When a gripper plate is pushed onto a robot's tool changer, a centre boss places it and this pin fixes its angle. Datum: the mating face.
- Head: aluminium, ground hole 5.000 mm, 10 mm deep, with walls of only about 1 mm to the neighbouring holes; the pin stays in for life
- Gripper plate: ground hole 5.000 mm through 10 mm of aluminium, with its mouth broken by 0.3 mm
- Play in the gripper plate under 0.01 mm at nominal size
- Plates are pushed on by hand, often slightly askew, and must not jam
- Side load 3,490 N, from a twist of 70 N m at a radius of 20.1 mm
- 25,000 couplings; 800 pins yearly

Repeated coupling at a few microns of play calls for a hard, ground surface. The pin is turned from 100Cr6, hardened to about 58 HRC, and its shank, land and nose are ground in one plunge, so they share one axis.

The shank is 5.012 mm. That press is light on purpose, because the walls beside the hole are only 1 mm thick. A 0.8 mm lead starts it straight.

Outside, the pin stands 6 mm proud. Only the first 1.5 mm is a true fit, at 4.993 mm; beyond it the pin tapers by 2° a side, so a skewed plate finds its way without wedging. The price is bearing area. Shear is a mild 3,490 / 19.6 = 178 MPa, but the plate's hole touches just 1.2 mm of land, which means about 580 MPa if nothing else shares the twist. That needs a test.

The model, in CadQuery:

```python
"""Index pin. Lead, shank, land and tapered nose; z = 0 is the head's mating face."""

import math
import cadquery as cq

EDGE = 0.3  # depth of the broken mouth of the head's hole, where the shank ends
FIT_PLAY = 0.007
FIT_LAND = 1.5
NOSE_ANGLE = 2  # taper of the pin beyond the land, each side
NOSE = math.tan(math.radians(NOSE_ANGLE))
PIN_HOLE_D = 5  # holes in the head and in the gripper plate
PIN_D = PIN_HOLE_D - FIT_PLAY
PIN_SHANK_D = PIN_HOLE_D + 0.012  # a light press: about 210 MPa in the thin walls beside the head's hole
PIN_L = 16
PIN_LEAD = 0.8
PIN_PROUD = 6
PIN_TIP = 0.3
PRESS_LEAD_ANGLE = 15
PIN_FOOT = PIN_PROUD - PIN_L
PIN_NOSE_R = PIN_D / 2 - (PIN_PROUD - PIN_TIP - FIT_LAND) * NOSE
PIN_PROFILE = [(PIN_SHANK_D / 2 - PIN_LEAD * math.tan(math.radians(PRESS_LEAD_ANGLE)), PIN_FOOT), (PIN_SHANK_D / 2, PIN_FOOT + PIN_LEAD),
               (PIN_SHANK_D / 2, -EDGE), (PIN_D / 2, 0), (PIN_D / 2, FIT_LAND), (PIN_NOSE_R, PIN_PROUD - PIN_TIP), (PIN_NOSE_R - PIN_TIP, PIN_PROUD)]

pin = (
    cq.Workplane("XZ")
    .polyline([(0, PIN_PROUD), (0, PIN_FOOT), *PIN_PROFILE])
    .close()
    .revolve(360, (0, 0), (0, 1))
)

result = pin
```
